This piece keeps a helical drive pinion on its shaft in a gantry robot. One M10 countersunk screw, in the shaft's end, pulls it tight.

What it meets, measured from the pinion's end face inward:
- The pinion has a recess 43 mm in diameter and 7.5 mm deep, with a 0.5 mm radius in its corner.
- The pinion's bore is 32 mm, with a 10 mm keyway that reaches 19.3 mm from the axis.
- The shaft ends at 8 mm. Its M10 thread is on the axis.
- A machined face passes 2 mm in front of the pinion, so nothing may stand out.

The helical teeth push along the shaft with up to 2.5 kN, in either direction. A key carries the torque. Oil and some coolant reach the place. 120 a year.

The shaft stops 0.5 mm short of the recess's floor, so a disc lying on that floor presses the pinion home and not the shaft. That fixes where it bears: on the ring outside the 32 mm bore.

With 42 mm diameter it has 0.5 mm of room all round and clears the corner radius. The ring, less the keyway, is about 550 mm². The screw loads it most: drawn up to 30 kN, it makes some 55 MPa there, and 2.5 kN of tooth thrust adds under 5 MPa. Steel bears that easily.

At 7.5 mm thick it fills the recess flush. The screw's cone is 22.4 mm wide at the face and 5.7 mm deep, which sinks the head and leaves 1.8 mm of straight 11 mm hole below it. Nothing reaches the passing face.

I turn it from C45 bar, since the screw's head bears on a narrow cone and mild steel would give way there sooner. Diameter, hole and cone are all round the same axis. The outer edge has a 0.5 mm chamfer, and the piece is blackened for its oily place.

The part in CadQuery (millimetres):

```python
"""Pinion washer. z = 0 is the side that lies on the recess's floor; the top, at z = 7.5, is flush with the pinion's end face."""

import cadquery as cq

PINION_WASHER = (42, 7.5)
CLEAR = {4: 4.5, 5: 5.5, 6: 6.6, 8: 9, 10: 11, 16: 18}
SUNK_HEAD, LEAD_IN = 2.24, 0.5

washer = (
    cq.Workplane("XY")
    .circle(PINION_WASHER[0] / 2)
    .extrude(PINION_WASHER[1])
    .faces(">Z")
    .edges()
    .chamfer(LEAD_IN)
    .faces(">Z")
    .workplane()
    .cskHole(CLEAR[10], SUNK_HEAD * 10, 90)
)

result = washer
```
